A round sheet guard covers the gear of a turntable. It has to come off for greasing, so it is screwed down at four points by small feet.

- The guard is a steel band, 720 mm outside and 3 mm thick. It stands on a flat, 15 mm thick steel top.
- The top has four M6 threads, 381 mm from the band's centre. The screws are M6 x 16.
- The guard weighs about 5.5 kg and tilts with the table through 90 degrees each way.
- Someone may lean on its rim: allow 500 N pulling up at one foot.
- Nothing limits the room outside the band.
- Spatter and dust; painted with the guard.
- Quantity: 600 a year.

The screw sits 21 mm outside the band, so a flat tab on the top plate bridges that gap and is welded to the band.

Its inner end is cut to the band's own 360 mm radius. The tab then touches along its full 36 mm width, and the weld has no gap to fill. Beyond the screw it runs on for 13 mm.

500 N at the band bends the tab over the edge of the screw's head, 16 mm away: 8 N m on 36 x 5² / 6 = 150 mm³, or 53 MPa. S235 of 5 mm carries that, and leaves 11 mm of the screw for the thread below.

Hole and outline come from one laser cut. The hole is 6.6 mm, the normal clearance for M6, and the outer corners are rounded by 5 mm.

The model, in build123d:

```python
"""Guard tab. Its screw stands at the origin, the turn axis on -x."""

import math
from build123d import *

def polar(radius, angle, about=(0, 0)):
    return about[0] + radius * math.cos(math.radians(angle)), about[1] + radius * math.sin(math.radians(angle))


def corners(width, height, about=(0, 0)):
    return [(about[0] + i * width / 2, about[1] + j * height / 2) for i, j in ((-1, -1), (1, -1), (1, 1), (-1, 1))]


CLEAR = {3: 3.4, 4: 4.5, 5: 5.5, 6: 6.6, 8: 9, 10: 11, 12: 13.5, 16: 17.5}  # ISO 273 medium
GUARD_D = 720
GUARD_TAB = (34, 36, 5)
GUARD_SCREW_R = 381
DOWN = (Align.CENTER, Align.CENTER, Align.MAX)
MIDDLE = [(0, 0)]


def level(z):
    return Pos(0, 0, z)


def sink(face, d, depth, points=MIDDLE):
    with Locations(*[face * Pos(*p) for p in points]):
        Cylinder(d / 2, depth, align=DOWN, mode=Mode.SUBTRACT)


def tangents(discs):
    """Where a band round the discs (x, y, r), listed anticlockwise, leaves each one and meets the next."""
    runs = []
    for a, b in zip(discs, discs[1:] + discs[:1]):
        angle = math.degrees(math.atan2(b[1] - a[1], b[0] - a[0]) - math.acos((a[2] - b[2]) / math.dist(a[:2], b[:2])))
        runs.append((polar(a[2], angle, a), polar(b[2], angle, b), angle))
    return runs


def banded(discs, grow=0):
    """The face inside a band round the discs."""
    discs = [(x, y, r + grow) for x, y, r in discs]
    runs, edges = tangents(discs), []
    for disc, before, run in zip(discs, runs[-1:] + runs, runs):
        middle = polar(disc[2], before[2] + (run[2] - before[2]) % 360 / 2, disc)
        edges += [Edge.make_three_point_arc(before[1], middle, run[0]), Edge.make_line(run[0], run[1])]
    return Face(Wire(edges))


def rounded_box(width, height, radius, about=(0, 0)):
    return [(x, y, radius) for x, y in corners(width - 2 * radius, height - 2 * radius, about)]


with BuildPart() as tab:
    extrude(banded(rounded_box(GUARD_TAB[0] + 12, GUARD_TAB[1], 5, (-10, 0))), GUARD_TAB[2])
    sink(level(GUARD_TAB[2]), GUARD_D, GUARD_TAB[2], [(-GUARD_SCREW_R, 0)])
    sink(level(GUARD_TAB[2]), CLEAR[6], GUARD_TAB[2])

result = tab.part
```
